Below its last blade row, a turbomolecular pump compresses gas between a spinning plain skirt and this fixed part. Heights are from its seat on the pump's base.

- Skirt: 250 mm across, ending at −49 mm, 21,000 rpm anticlockwise from above. Hot at speed its radius grows about 0.6 mm; if levitation fails it shifts 0.15 mm.
- Last blade row: 320 mm across, underside at 15 mm.
- Base: 270 mm bore below the seat, floor at −59 mm, six M5 threads on 290 mm. Gas leaves through the space above the floor.
- Surrounding ring above the seat: 324 mm bore.
- Move 1,000 mL/min of argon down against 200 Pa.
- Take up heat radiated by the skirt and pass it to the water-cooled base.
- Process gas may be corrosive.
- Yearly need: 300.

Gas at 200 Pa is too dense for blades alone, so the skirt drags it along spiral grooves. There are eight, 5 mm deep, each taking 36° of its 45° share; the rest is land that hinders backflow. They are left-handed, so a skirt turning anticlockwise drives the gas down. With a lead of 240 mm they slope at about 17°. Both ends are open, for the gas and the cutter. The argon load is still to be tested.

The 253 mm bore gives the skirt 1.5 mm. Growth and a touchdown use 0.6 + 0.15 = 0.75 mm of it, before tolerances.

The sleeve ends level with the skirt, 10 mm above the floor, which leaves the gas a way out. Its 12 mm flange stays 3 mm under the last blade row, and the screw heads are sunk into it.

Aluminium 6061-T6 conducts heat to the base through the flange, and black nickel absorbs what the skirt radiates. The part is turned from a ring, and the grooves are milled on five axes.

CAD program (CadQuery, mm):

```python
"""Drag stator."""

from math import cos, radians, sin
import cadquery as cq

SCREW_CLEAR = 5.5  # M5
SCREW_CIRCLE, SCREW_COUNT, SCREW_START = 290, 6, 0
SINK_D, SINK_H = 9.5, 5.5  # counterbore for an M5 head
EDGE, SLIP = 0.5, 0.05  # chamfer; a spigot's play a side
ROOM_D = 270
DRAG_BORE, DRAG_FLANGE_D, DRAG_FLANGE_T, DRAG_L = 253, 308, 12, 49
DRAG_STARTS, DRAG_LEAD, DRAG_DEPTH, DRAG_ARC = 8, 240, 5, 36  # left-hand grooves


def polar(r, angle):
    return (r * cos(radians(angle)), r * sin(radians(angle)))


spigot = (
    cq.Workplane("XY")
    .circle(ROOM_D / 2 - SLIP)
    .extrude(-DRAG_L)
    .faces("<Z")
    .edges()
    .chamfer(1)
)
stator = (
    cq.Workplane("XY")
    .circle(DRAG_FLANGE_D / 2)
    .extrude(DRAG_FLANGE_T)
    .edges("%CIRCLE")
    .chamfer(EDGE)
    .union(spigot)
)
top = cq.Workplane("XY", origin=(0, 0, DRAG_FLANGE_T))
stator = (
    stator.copyWorkplane(top)
    .hole(DRAG_BORE)
    .copyWorkplane(top)
    .polarArray(SCREW_CIRCLE / 2, SCREW_START, 360, SCREW_COUNT)
    .cboreHole(SCREW_CLEAR, SINK_D, SINK_H)
)

length = DRAG_L + DRAG_FLANGE_T + 2
groove_r = DRAG_BORE / 2 + DRAG_DEPTH
groove = (
    cq.Workplane("XY", origin=(0, 0, -DRAG_L - 1))
    .moveTo(*polar(DRAG_BORE / 2 - 2, 0))
    .lineTo(*polar(groove_r, 0))
    .threePointArc(polar(groove_r, DRAG_ARC / 2), polar(groove_r, DRAG_ARC))
    .lineTo(*polar(DRAG_BORE / 2 - 2, DRAG_ARC))
    .close()
    .twistExtrude(length, -360 * length / DRAG_LEAD)
)
for k in range(DRAG_STARTS):
    stator = stator.cut(groove.rotate((0, 0, 0), (0, 0, 1), k * 360 / DRAG_STARTS))

result = stator
```
